Closing the rear of a tilting camera barrel is this part's first job; stopping the tilt is its second.

Origin on the tilt axis, x along it, rear at +y, z up with the camera level, mm. The front half meets it at y 0. That half is 12.4 in diameter and 17.7 long, has 1.35 holes, 2.8 deep, at x ±6.4, and carries axle hubs 5.0 across at both ends, from x ±7.75 outward. The camera module's back is at y −1.3. Its flex leaves rearward below the axis; the flex's tail is 12.5 wide and has to be threaded through.

The hull offers two stops: a deck at z 1.7 behind the barrel, whose front edge is at y 6.8, for the level position, and an edge over the axis at y 0, z 6.5. The camera must tilt at least 55° down. Finger loads only. 200,000 pieces a year.

A half barrel with 1.1 mm walls, injection moulded in ABS, matches the front half and bonds to it. Two 1.2 mm pegs, 2.5 long, locate it while the cement sets. Notches 5.2 mm wide in the end walls clear the axle hubs.

Two lugs stand out at the back, from z 1.7 to 2.8. Their lower faces rest on the deck when the camera is level. As the lens tips down they rise, and their upper faces meet the edge 6.5 mm over the axis at acos(2.8 / 6.5) = 64° down, past the 55° asked. They project to 7.8 mm from the axis, 1.0 mm past the deck's front edge and beyond the point of contact at 5.9.

The flex slot is 13 mm wide and 1.1 high, since the tail, not the narrower ribbon, must pass. The lugs stand outside it. A 1.8 mm post ends 0.15 mm behind the module, so it can't back out if its adhesive lets go.

The part in OpenSCAD (millimetres):

```openscad
// Camera back.

$fn = 96;

THIN = 0.9;
STOUT = 1.1;
DRAFT = 1.0;                               // degrees
RIB_DRAFT = 0.7;
PLAY = 0.2;
CAMERA_Z = 14.4;
DECK = 16.1;
PEG_D = 1.2;
PEG_BOSS_D = 3.5;
DRUM_R = 6.2;
DRUM_X = 8.85;
AXLE_HUB_D = 5.0;
SENSOR_Y = -1.3;
FLEX_TAIL = 12.5;                          // the flex is 6 wide, and its whole way passes the wider tail
LUG_WIDTH = 1.6;
DRUM_PEG_X = 6.4;
FLEX_SLOT = [FLEX_TAIL + 0.5, -2.8, -1.7]; // width, low and high z
LUG_Z = DECK - CAMERA_Z;                   // tilt stops
eps = 0.01;

function slope(angle) = tan(angle);

// A profile of radii and heights revolved about the upright axis through at.
module turned(profile, at = [0, 0])
    translate(at) rotate_extrude() polygon(profile);

// An upright round of diameter d at start, which narrows toward end by taper.
module pin(d, start, end, at = [0, 0], taper = 0)
    turned([[0, start], [d / 2, start], [d / 2 - abs(end - start) * slope(taper), end], [0, end]], at);

// An upright peg with a lead-in at its end.
module peg(d, start, end, at = [0, 0]) {
    lead = end > start ? 0.3 : -0.3;
    turned([[0, start], [d / 2, start], [d / 2, end - lead], [d / 2 - 0.2, end], [0, end]], at);
}

// Lays an upright shape along y: its heights become y, and its y becomes -z.
module lengthwise() rotate([-90, 0, 0]) children();

// Lays an upright shape along x.
module crosswise() rotate([0, 90, 0]) children();

module pair() {
    children();
    mirror([1, 0, 0]) children();
}

// The rear half of the barrel, from y = start; its ends draw in toward the rear.
module drum(depth, start = 0) {
    end = DRUM_R + 1;
    x0 = DRUM_X - depth - start * slope(RIB_DRAFT);
    x1 = DRUM_X - depth - end * slope(RIB_DRAFT);
    intersection() {
        crosswise() cylinder(r = DRUM_R - depth, h = 2 * (DRUM_X + 1), center = true);
        linear_extrude(2 * (DRUM_R + 1), center = true)
            polygon([[-x0, start], [x0, start], [x1, end], [-x1, end]]);
    }
}

module lug()
    translate([FLEX_SLOT[0] / 2 + 0.3, 4, LUG_Z])
        cube([LUG_WIDTH, DRUM_R + 1.6 - 4, STOUT]);

module flex_slot()
    translate([-FLEX_SLOT[0] / 2, 2, FLEX_SLOT[1]])
        cube([FLEX_SLOT[0], DRUM_R + 1 - 2, FLEX_SLOT[2] - FLEX_SLOT[1]]);

module hub_notches() {
    r = (AXLE_HUB_D + PLAY) / 2;
    rotate([90, 0, 90])
        linear_extrude(2 * (DRUM_X + 0.3), center = true)
            polygon([[-eps, -r], [0, -r], [r / 2, -r + 0.1], [r, -r / 2.5],
                     [r, r / 2.5], [r / 2, r - 0.1], [0, r], [-eps, r]]);
}

difference() {
    union() {
        drum(0);
        pair() lug();
    }
    drum(STOUT, -eps);
    hub_notches();
    flex_slot();
}

// pegs, and a post that backs the module
pair() lengthwise() {
    pin(PEG_BOSS_D - 0.85, DRUM_R - THIN / 2, 0, [DRUM_PEG_X, 0], DRAFT);
    peg(PEG_D, eps, -2.5, [DRUM_PEG_X, 0]);
}
lengthwise() pin(1.8, DRUM_R - THIN / 2 - 0.3, SENSOR_Y + 0.15, [0, -1], DRAFT);
```
